- A motor cam presses on this piece, which sits on a lever's tail; the lever's other end lowers test weights onto a diamond. Moving the piece sets where on the cam the diamond lands.
- Datum: the lever's flat top, 10 mm wide, straight below the cam's axis. "Ahead" is toward the lever's pivot.
- Cam: axis 25 mm up, 9 mm wide, radius 17 mm in the raised position. It turns at 3 rpm, and its contact wanders about 2 mm each way.
- Lever arms: 95 mm to the weights, about 57 mm to the cam.
- Setting range at the weights: at least ±0.8 mm, with 1 mm of movement giving no more than 0.2 mm.
- The lever has M3 threads 22.5 and 30 mm ahead. Their screws must be reached from straight above with the cam in place.
- The pivot's block starts 46 mm ahead.
- Contact force: 9.81 x 95/57 = 16 N, sliding, greased.
- 400 a year.

A wedge gives the fine setting. At 6°, 1 mm of slide lifts the contact by 0.105 mm and the weights by 0.105 x 95/57 = 0.18 mm. With ±5 mm of slide that makes about ±0.9 mm.

The cam rubs on the wedge at every test, and any wear would shift the landing point. So the tappet is milled from 42CrMo4, nitrided, then ground on the cam's face and polished.

That face is 17.5 mm long and falls from 9.0 to 7.2 mm, away from the pivot. The contact lies near its middle, with about 8.7 mm to each end; slide and wander together use 7.

A tab, 3 mm thick, runs forward to 39 mm, so that both screws lie clear of the cam and a key reaches them from above. One slot, 3.4 x 20.9 mm, serves both screws and gives the ±5 mm. Slid fully forward, the tab ends 2 mm short of the pivot's block. The width is the lever's 10 mm.

The part in CadQuery (millimetres):

```python
"""Tappet. A wedge on the lever's tail sets where on the cam the diamond lands. Its two screws lie ahead of the cam, where a key reaches them from above; the origin is under the cam's axis."""

import math
import cadquery as cq


def sin(degrees):
    return math.sin(math.radians(degrees))


def cos(degrees):
    return math.cos(math.radians(degrees))


LEVER_Z = 465.5
LEVER_H = 7
LEVER_W = 10
TAPPET_SLOPE = 6
TAPPET_TRAVEL = 5
TAPPET_TAB_T = 3
TAPPET_TAB, TAPPET_FACE, TAPPET_SCREWS = -39, (-10.5, 7), (-30, -22.5)  # along the lever, from the cam's axis
CAM_Z = 494
CAM_R = 17
METRIC = {2: (0.4, 2.4, 3.8, 1.5), 2.5: (0.45, 2.9, 4.5, 2), 3: (0.5, 3.4, 5.5, 2.5), 4: (0.7, 4.5, 7, 3), 5: (0.8, 5.5, 8.5, 4), 6: (1, 6.6, 10, 5), 8: (1.25, 9, 13, 6), 10: (1.5, 11, 16, 8)}

LEVER_TOP = LEVER_Z + LEVER_H / 2
TAPPET_SLOT = (TAPPET_SCREWS[1] - TAPPET_SCREWS[0] + 2 * TAPPET_TRAVEL + METRIC[3][1], METRIC[3][1])


def tappet_outline():
    front, back = ((y, CAM_Z - LEVER_TOP - (CAM_R + y * sin(TAPPET_SLOPE)) / cos(TAPPET_SLOPE)) for y in TAPPET_FACE)
    return [(TAPPET_TAB, 0), (back[0], 0), back, front, (front[0], TAPPET_TAB_T), (TAPPET_TAB, TAPPET_TAB_T)]


part = (
    cq.Workplane("YZ")
    .polyline(tappet_outline())
    .close()
    .extrude(LEVER_W / 2, both=True)
    .edges(cq.selectors.NearestToPointSelector((0, TAPPET_FACE[0], TAPPET_TAB_T)))
    .fillet(3)
)

slot = (
    cq.Workplane("XY", origin=(0, sum(TAPPET_SCREWS) / 2, 0))
    .slot2D(*TAPPET_SLOT, angle=90)
    .extrude(TAPPET_TAB_T)
)

result = part.cut(slot)
```
